In a small quadcopter a soft lithium pouch, 27 x 17 mm and centred on the craft, slides in from the tail beneath a plastic deck. The deck has several openings with moulded edges, between x = -14.8 and 18.2 mm from the centre, and wires and a live circuit board lie above them. Something must keep the pouch off those edges and wires. Deck underside and pouch are 0.85 mm apart, and the battery tray's walls stand 17.9 mm apart where they meet the deck. The tray's front wall stands at x = -14.25 mm, and the deck ends at the tail at x = 20.2 mm. On its way in the pouch rides over a sprung lip on the tray's floor, 1.2 mm high at x = 17 mm, which then latches it. The voltage is 4.2 V at most; 200,000 craft are built a year, one piece in each.

At 4.2 V any plastic film insulates; what matters is that it resists an edge and takes little of the 0.85 mm gap. PET film 0.125 mm thick does both and leaves about 0.7 mm for the pouch to slide under. It comes with adhesive on one face, so it sticks to the deck between the openings and needs no fixing of its own.

I die cut it as a plain rectangle, 34 x 17.4 mm. The width leaves 0.25 mm to each tray wall, enough to place it by hand. A length of 25 mm, centred on the craft, would leave 1 mm of pouch bare at each end, and also the rear opening's edges beyond x = 12.5 mm, which the pouch passes on its way in. That won't do: the pouch lies clear below the deck only at rest. On its way in the lip, 1.2 mm high under a gap of 0.85 mm, presses it up, and it would meet those bare edges and the film's own rear end, hanging free across the opening. So the film runs from x = -14 to 20 mm: it covers the pouch's whole way and sticks to the last 1.8 mm of deck behind the rear opening. Its front end, 0.25 mm short of the tray's front wall, does lie across the front opening, but the pouch slides toward that end and stops 0.5 mm before it, so it can't catch there. Sliding the pouch in is still to be tried. The corners are rounded by 1 mm, so they don't start to peel when the battery is pushed in.

CAD program (build123d, mm):

```python
"""Insulator."""

from build123d import *

INSULATOR = (34, 17.4, 0.125)
INSULATOR_X = 3  # its middle, from the craft's centre: it reaches past the deck's rear opening
SHEET_CORNER = 1
size = INSULATOR

with BuildPart() as piece:
    with BuildSketch():
        with Locations((INSULATOR_X, 0)):
            RectangleRounded(*size[:2], SHEET_CORNER)
    extrude(amount=size[2])

result = piece.part
```
